A prefilter stands upright against the front wall of a fan compartment, down in the knee space of a clean bench. This rail is what it stands on, and must stop its foot from sliding forward while the fans are off.

Take the wall's face and the filter's foot as zero. The filter's frame is 1056 mm wide; its front face is 19.2 mm from the wall. The bench's legs, 1060 mm apart, are welded on after the rail and bound it at both ends. Filter and frame weigh 37 N.

Every few weeks a user takes the filter out by hand, without tools: up by 20 mm, foot swung forward, then down. An upper rail stops the lift at 22 mm. Dust falls on the rail, and it gets wiped. Make 300 a year.

Two things are asked of the rail, to carry 37 N and to hold the foot back, and an angle with one bend does both. It is 1.21 mm DC01 steel, laser cut, folded, welded to the wall and powder coated.

The lip stands 17 mm above the shelf. The user lifts the filter by 20 mm, so the foot clears it by 3 mm. A lip of 20 mm or more would catch the foot in normal use.

The lip's inner face is 20.5 mm from the wall, which leaves 1.3 mm in front of the frame. A frame set down by hand drops in without jamming, and suction then draws it back.

The shelf runs the full 1060 mm between the legs, so the load is spread. Even with all of it at the frame's front edge, 37 x 19.2 / (1060 x 1.21² / 6) = 3 MPa.

CAD program (FreeCAD, mm):

```python
"""Lower rail. The wall's face is at y = 410 and the filter's foot at z = 162; y runs back, z up."""

import FreeCAD as App
import Part
from FreeCAD import Vector

T = 1.21
WIDTH, LEG_W = 1200, 70
KNEE = WIDTH / 2 - LEG_W
BOX_Y = 410
GRILLE_H = 460
WIRE_D = 4
PAD_T = 10
GRILLE_Y, GRILLE_Z = BOX_Y - PAD_T - 2 * WIRE_D - T, 392
GRILLE_FOOT = GRILLE_Z - GRILLE_H / 2


def folded(corners, length, t=T):
    """A strip folded at each corner; the metal lies to the left of the line."""
    line = [Vector(0, y, z) for y, z in corners]
    left = [Vector(1, 0, 0).cross((b - a).normalize()) for a, b in zip(line, line[1:])]
    other = [c + (m + n) * (t / (1 + m.dot(n))) for c, m, n in zip(line, left[:1] + left, left + left[-1:])]
    section = Part.Face(Part.makePolygon(line + other[::-1] + line[:1]))
    section.translate(Vector(-length / 2, 0, 0))
    strip = section.extrude(Vector(length, 0, 0))
    for a, b, m, n in zip(line[1:], other[1:], left, left[1:]):
        outside, inside = (a, b) if m.cross(n).x > 0 else (b, a)
        for corner, radius in ((outside, 2 * t), (inside, t)):
            edges = [e for e in strip.Edges if e.CenterOfMass.distanceToPoint(corner) < 1e-3]
            strip = strip.makeFillet(radius, edges)
    return strip


front = GRILLE_Y - 2.5

result = folded([(front, GRILLE_FOOT + 17), (front, GRILLE_FOOT - T), (BOX_Y, GRILLE_FOOT - T)], 2 * KNEE)
Part.show(result)
```
